- Joins both ends of an open toothed belt to the lifting carriage of a wall printer.
- Datum: the middle of the carriage's flat clamping face, 40 mm wide and 60 mm high.
- The belt is 20 mm wide with round teeth at 5 mm pitch. Its back lies on the face, teeth outward, and its ends butt at the datum.
- M4 threads in the face at ±15 mm across and ±15 mm along the belt.
- The belt's other run passes 30 mm in front of the face.
- Peak pull is 400 N on either end, reversing at every stroke. A slipped tooth would shift the picture.
- The belt must be released and refitted with hand tools.
- 300 a year.

Friction alone could creep under a load that reverses at every stroke, so the clamp engages the teeth. It is a plate of 6061-T6, 40 x 56 x 6.35 mm, milled with ten grooves at 5 mm pitch. Five hold each belt end: 400 N over five teeth is 80 N each, about 2 MPa on a tooth flank 20 mm wide and 2 mm high.

The grooves are 3.175 mm wide, one pass of a standard cutter, and 2 mm deep, which leaves 4.35 mm of plate behind them. They are 24 mm long and miss the screw holes, but the cutter leaves their ends round. The full width is 20.8 mm long, so the belt must be laid within 0.4 mm of the middle.

Four 4.5 mm holes take M4 screws beside the belt. The thin plate and low screw heads stay well clear of the passing run.

The part in OpenSCAD (millimetres):

```openscad
// Belt clamp. Its grooves take five teeth of each end of the belt.
//
// Origin in the middle of the grooved face, 1.76 mm in front of the brief's datum; +z looks at the carriage, y runs along the belt.

$fn = 96;

SIDES = [-1, 1];
CLEAR_4 = 4.5;
BELT_PITCH = 5;
TOOTH_H = 2;
LIFT_BELT_W = 20;
CLAMP_SIZE = [40, 56, 6.35];
CLAMP_SCREWS = [for (a = SIDES, b = SIDES) [a * 15, b * 15]];
CLAMP_GROOVE = 3.175;
CLAMP_GROOVES = [for (k = [-5:4]) BELT_PITCH * (k + 0.5)];

CORNER_R = 2;
eps = 0.01;

module rounded_rectangle(w, h, radius) {
    offset(r = radius)
        square([w - 2 * radius, h - 2 * radius], center = true);
}

module slot(w, h) {
    hull()
        for (side = SIDES)
            translate([side * (w - h) / 2, 0])
                circle(d = h);
}

module clamp() {
    w = CLAMP_SIZE[0];
    h = CLAMP_SIZE[1];
    t = CLAMP_SIZE[2];

    difference() {
        translate([0, 0, -t])
            linear_extrude(t)
                rounded_rectangle(w, h, CORNER_R);

        for (y = CLAMP_GROOVES)
            translate([0, y, -TOOTH_H])
                linear_extrude(TOOTH_H + eps)
                    slot(LIFT_BELT_W + 4, CLAMP_GROOVE);

        for (p = CLAMP_SCREWS)
            translate([p[0], p[1], -t - eps])
                cylinder(d = CLEAR_4, h = t + 2 * eps);
    }
}

clamp();
```
